At the end of each of the robot's arms a flat support has to take the trays. Two arms, so 400 a year.

The middle of the hand is the datum. A steel tube of 22 mm diameter comes level from behind, under your part, turned in by 7°. It passes within 2 mm of the datum and ends 9 mm ahead of it. The upper tray rests on two rubber buffers of 20 mm diameter, 20 mm inboard and 64 mm ahead and behind, with M4 screws from above. A 3 mm bracket for the lower tray is held by two M4 screws, 22 mm outboard and 36 mm ahead and behind. Below, a hollow mitten up to 86 mm wide, from 87 mm ahead to 91 mm behind, needs a lid.

The buffers bring 50 N and the bracket 25 N. Spilt soup reaches it.

Tube, buffers and bracket all meet one plane, so a flat plate is enough. It is laser cut from 4 mm S235, which welds to the steel tube, and painted against spills. At 84 × 174 mm with 14 mm corners it also covers nearly all of the mitten's opening.

The four holes are tapped M4 in the plate itself. Four millimetres give nearly six threads, and no nuts are needed inside the closed hand.

The tube ends near the middle, so the front half overhangs. If the whole load sits on the front screws, the bending at the tube's end is 50 × 55 + 25 × 27 = 3.4 N m. Over a section of 84 × 4 mm that is 15 N/mm². Buffers and bracket load the plate on opposite sides of the tube, 20 and 22 mm out, so their twists partly cancel.

The part in FreeCAD (millimetres):

```python
"""Hand plate."""

import FreeCAD as App
import Part
from FreeCAD import Vector

HAND_PLATE = (84, 174, 4)
BUFFER_HOLES = (-20, 64)
BRACKET_HOLES = (22, 36)


def hand_plate_taps():
    return [(x, s * y, 4) for x, y in (BUFFER_HOLES, BRACKET_HOLES) for s in (1, -1)]


size = HAND_PLATE
corner = 14
holes = hand_plate_taps()

piece = Part.makeBox(size[0], size[1], size[2], Vector(-size[0] / 2, -size[1] / 2, 0))
upright = [e for e in piece.Edges if e.BoundBox.ZLength > size[2] / 2]
piece = piece.makeFillet(corner, upright)
for x, y, d in holes:
    piece = piece.cut(Part.makeCylinder(d / 2, size[2] + 2, Vector(x, y, -1)))

result = piece
Part.show(result)
```
